This tube is the dry electronics housing of an underwater vehicle. Datum: front end and axis; sizes in mm.
- It spans 276 between the collars of two end flanges. Each flange enters 22 at 104.9 diameter, stepped up to 106.6 over the outermost 6.5. Two O-rings of 3 cord lie 11.5 and 17.5 in, on groove floors of 100.3.
- Two M3 screws lock each flange, 4 in, 45° either side of the top.
- A carrier of 103 diameter slides through.
- Rubber-lined clamps 18 wide, at 25 and 195, close on 110 diameter. In each, a 5 pin from either side points level inward, 4 above the axis, its tip 53.7 from the middle. The rear pins locate the tube; the front ones shift ±1 lengthwise as the frame warms.
- 10 bar of sea water outside; some 60 W of heat to shed.

Heat and outside pressure both point to aluminium, so I start from drawn 6061-T6 tube, face and bore its ends, and anodise it.

A 104 mm bore passes the carrier and leaves 3 mm of wall. The sealing bores are 105 mm; their 2.5 mm wall carries 1 MPa × 55 / 2.5 = 22 MPa. Elastic buckling lies near 9 MPa, nine times the load.

A fitted O-ring stands 106.3 mm across. The first 6.5 mm of each end are therefore opened to 106.8, so the rings pass the lock holes untouched. A 20° lead-in then squeezes them into the sealing bore.

The pins stand in blind, flat-bottomed seats that leave 1.5 mm of wall and no leak path. Only where the front ones reach over the last 2.25 mm of the sealing bore is the wall down to 1.0 mm. Even a whole ring that thin would carry 1 MPa × 55 / 1.0 = 55 MPa, against a yield of some 240 MPa. The rear seats are round, 5.5 mm; the front ones are drawn out by 3 mm along the tube, which lets the frame grow.

CAD program (FreeCAD, mm):

```python
"""Main tube. z runs aft along the axis from the front end; y points up."""

import math

import FreeCAD as App
import Part
from FreeCAD import Vector

PLATE = 10
SKID_Z = 43  # a base height on the vehicle; it cancels out in this part
DECK_Z = SKID_Z + 172
DECK_TOP = DECK_Z + PLATE
SEAL_3 = (3, 2.35, 4.15)
SPIGOT = 22
LOCK_AT = 4
TOP_LOCKS = (45, 135)  # lock screws stand where a straight driver reaches them
MOUTH_L, MOUTH_CLEAR, LEAD_IN = 6.5, 0.5, 20  # a tube's mouth is wider than the fitted rings until past its lock holes
HULL_Z, HULL_D, HULL_BORE, HULL_SEAT, HULL_Y = SKID_Z + 183, 110, 104, 105, (-110, 166)
HULL_L = HULL_Y[1] - HULL_Y[0]
CRADLE_Y = 85
EAR_T = 10
DOWEL_SEAT = 5.5
DOWEL_FLOOR = HULL_BORE / 2 + 1.5
DOWEL_SLIDE = 3
CLEAR = {2: 2.4, 2.5: 2.9, 3: 3.4, 4: 4.5, 5: 5.5}

EAR_Y = DECK_TOP - HULL_Z
DOWEL_UP = EAR_Y + EAR_T / 2


def mouth(seat, seal):
    """The bore that a fitted ring passes untouched."""
    return seat + 2 * (seal[0] - seal[1]) + MOUTH_CLEAR


def lead_in(seat, seal):
    return (mouth(seat, seal) - seat) / 2 / math.tan(math.radians(LEAD_IN))


def tube(d, inner, seat, length, locks, seal=SEAL_3, lock_at=LOCK_AT, lock_hole=CLEAR[3]):
    """A pressure tube. At each end: a wide mouth with two lock screw holes, then a lead-in, then the unbroken sealing bore."""
    r, mouth_r = d / 2, mouth(seat, seal) / 2
    end_profile = [
        (r, 0.3),
        (r - 0.3, 0),
        (mouth_r + 0.3, 0),
        (mouth_r, 0.3),
        (mouth_r, MOUTH_L),
        (seat / 2, MOUTH_L + lead_in(seat, seal)),
        (seat / 2, SPIGOT + 1),
        (inner / 2, SPIGOT + 1),
    ]
    points = [Vector(x, 0, z) for x, z in end_profile]
    points += [Vector(x, 0, length - z) for x, z in reversed(end_profile)]
    profile = Part.Face(Part.makePolygon(points + points[:1]))
    pipe = profile.revolve(Vector(0, 0, 0), Vector(0, 0, 1), 360)

    holes = []
    for z in (lock_at, length - lock_at):
        for a in locks:
            out = Vector(math.cos(math.radians(a)), math.sin(math.radians(a)), 0)
            holes.append(Part.makeCylinder(lock_hole / 2, d / 4, out * (d / 4) + Vector(0, 0, z), out))
    return pipe.cut(holes)


def slot(x, y, z, length, width):
    """A slot face across the x axis, long in z; length is between the arc centres."""
    r, h = width / 2, length / 2
    a, b = Vector(x, y - r, z - h), Vector(x, y + r, z - h)
    c, d = Vector(x, y + r, z + h), Vector(x, y - r, z + h)
    return Part.Face(Part.Wire([
        Part.Arc(a, Vector(x, y, z - h - r), b).toShape(),
        Part.LineSegment(b, c).toShape(),
        Part.Arc(c, Vector(x, y, z + h + r), d).toShape(),
        Part.LineSegment(d, a).toShape(),
    ]))


pipe = tube(HULL_D, HULL_BORE, HULL_SEAT, HULL_L, locks=TOP_LOCKS)
dowels = []
for s in (1, -1):
    depth = HULL_D / 2 - DOWEL_FLOOR
    at = Vector(s * DOWEL_FLOOR, DOWEL_UP, CRADLE_Y - HULL_Y[0])
    dowels.append(Part.makeCylinder(DOWEL_SEAT / 2, depth, at, Vector(s, 0, 0)))
    seat = slot(s * DOWEL_FLOOR, DOWEL_UP, -CRADLE_Y - HULL_Y[0], DOWEL_SLIDE, DOWEL_SEAT)
    dowels.append(seat.extrude(Vector(s * depth, 0, 0)))

result = pipe.cut(dowels)
Part.show(result)
```
